The lower link of a lifting arm has two side plates. Each ends in a crank that reaches the elbow and takes the push of a lift cylinder. We need 160 a year.

The datum is the elbow pivot, with x pointing away from the column.
- Pivot: a bearing housing with a 72 mm spigot, 12 mm long, and four M6 screws on a 64 mm square, tilted 17.5 degrees nose-down.
- Side plate: 6 mm steel, butt-welded along a line from (-272, 20) to (-235, 140), outer faces flush.
- Cylinder: a spherical bearing, 35 mm outside and 12 mm wide, at (-110, -64). The rod's fork straddles it with a 16.2 mm slot, whose floor is 44 mm behind the bearing's centre. The push is up to 18 kN, toward the elbow.

The bearing is greased through an M6 nipple from below.

Everything lies in one plane, so the crank is a flat laser-cut plate of S355, tapped and bored after welding, so that the seats of both cranks line up.

I make it 12 mm thick. That suits the housing's spigot and the spherical bearing's outer ring, and the cylinder's 18 kN then press on the eye with 18,000 / (35 x 12) = 43 MPa. It leaves 2 mm on each side in the fork.

From the seam the plate runs down at 17.5 degrees, about 120 mm deep, to meet the pivot. The cylinder's bearing sits in a lug under it, in a 34.98 mm press seat. The lug reaches 31 mm behind the bearing's centre, which clears the fork's floor by 13 mm, and leaves a 13.5 mm wall. A 5 mm drilling from the lug's lower rim leads grease into the seat, threaded M6 for its first 8 mm.

The model, in build123d:

```python
"""Link crank. Its origin is the elbow's lower pivot. The lug under it takes the rod's spherical bearing, and a way leads grease to that bearing's groove."""

import math
from build123d import *

PITCH = {4: 0.7, 5: 0.8, 6: 1, 8: 1.25, 10: 1.5, 12: 1.75, 16: 2, 20: 1.5, 24: 1.5, 33: 1.5, 13.157: 1.337, 20.955: 1.814}
G14, G12 = 13.157, 20.955  # ISO 228 ports G1/4 and G1/2
CORE = {d: round(d - p, 1) for d, p in PITCH.items()} | {G14: 11.8, G12: 19}
RING_FIT = 0.02
CHEEK_T = 12
LINK_L = 1320
HOUSING_SEAT = 72
HOUSING_PITCH = 64
SIDE_LOW = 20
SIDE_HIGH = 140
CRANK_ANGLE = 17.5
SEAM_LOW, SEAM_HIGH = 1048, 1085
EYE_X, EYE_Z, EYE_BEARING = 1210, -64, (20, 35, 12)
EYE_SEAT = EYE_BEARING[1] - RING_FIT
NIPPLE_R, NIPPLE_TURN = 32.1, 240  # on the rim of the crank's lug, about the eye


def sin(angle):
    return math.sin(math.radians(angle))


def cos(angle):
    return math.cos(math.radians(angle))


def tan(angle):
    return math.tan(math.radians(angle))


def turned(x, z, angle):
    """A point of a link, with the link raised by angle."""
    return x * cos(angle) - z * sin(angle), x * sin(angle) + z * cos(angle)


DOWN = (Align.CENTER, Align.CENTER, Align.MAX)
CUT = Mode.SUBTRACT


def outline(points, plane=Plane.XY):
    """A closed sketch. A third number rounds that corner, or chamfers it if it is negative."""
    with BuildSketch(plane) as sketch:
        with BuildLine():
            Polyline(*[p[:2] for p in points], close=True)
        face = make_face(mode=Mode.PRIVATE).face()
        add(face if face.normal_at().Z > 0 else -face)
        for x, y, size in (p for p in points if len(p) > 2):
            corner = sketch.vertices().sort_by_distance((x, y, 0))[0]
            fillet(corner, size) if size > 0 else chamfer(corner, -size)
    return sketch.sketch


def circle(pcd, count, start=0):
    return [(pcd / 2 * cos(start + 360 * k / count), pcd / 2 * sin(start + 360 * k / count)) for k in range(count)]


def above(points, z):
    return [Pos(x, y, z) for x, y in points]


def radial(r, z, turns):
    return [Rot(0, 0, a) * Pos(r, 0, z) * Rot(0, 90, 0) for a in turns]


def holes(d, places, depth):
    with Locations(*places):
        Cylinder(d / 2, depth, align=DOWN, mode=CUT)


def through(d, points, thickness):
    holes(d, above(points, thickness), thickness)


def pivot_seat(x, y, turn=0):
    """Bore and screw holes for a pivot housing."""
    through(HOUSING_SEAT, [(x, y)], CHEEK_T)
    through(6, [(x + u, y + v) for u, v in circle(HOUSING_PITCH * math.sqrt(2), 4, 45 + turn)], CHEEK_T)


NIPPLE, = [Pos(EYE_X - LINK_L, EYE_Z) * place for place in radial(NIPPLE_R, CHEEK_T / 2, [NIPPLE_TURN])]

low, eye, depth = SEAM_LOW - LINK_L, EYE_X - LINK_L, (SIDE_HIGH - SIDE_LOW) / 2
edge = lambda x: (x, SIDE_LOW - (x - low) * tan(CRANK_ANGLE))
with BuildPart() as crank:
    extrude(outline([(low, SIDE_LOW), (*edge(eye - 31), 4), (eye - 31, EYE_Z - 31, 28), (eye + 25, EYE_Z - 31, 26), (*edge(eye + 52), 6),
                     (*turned(depth, -depth, -CRANK_ANGLE), -32), (*turned(depth, depth, -CRANK_ANGLE), -32), (SEAM_HIGH - LINK_L, SIDE_HIGH)]), CHEEK_T)
    pivot_seat(0, 0, -CRANK_ANGLE)
    through(EYE_SEAT, [(eye, EYE_Z)], CHEEK_T)
    holes(CORE[6], [NIPPLE], NIPPLE_R)
    holes(6, [NIPPLE], 8)

result = crank.part
```
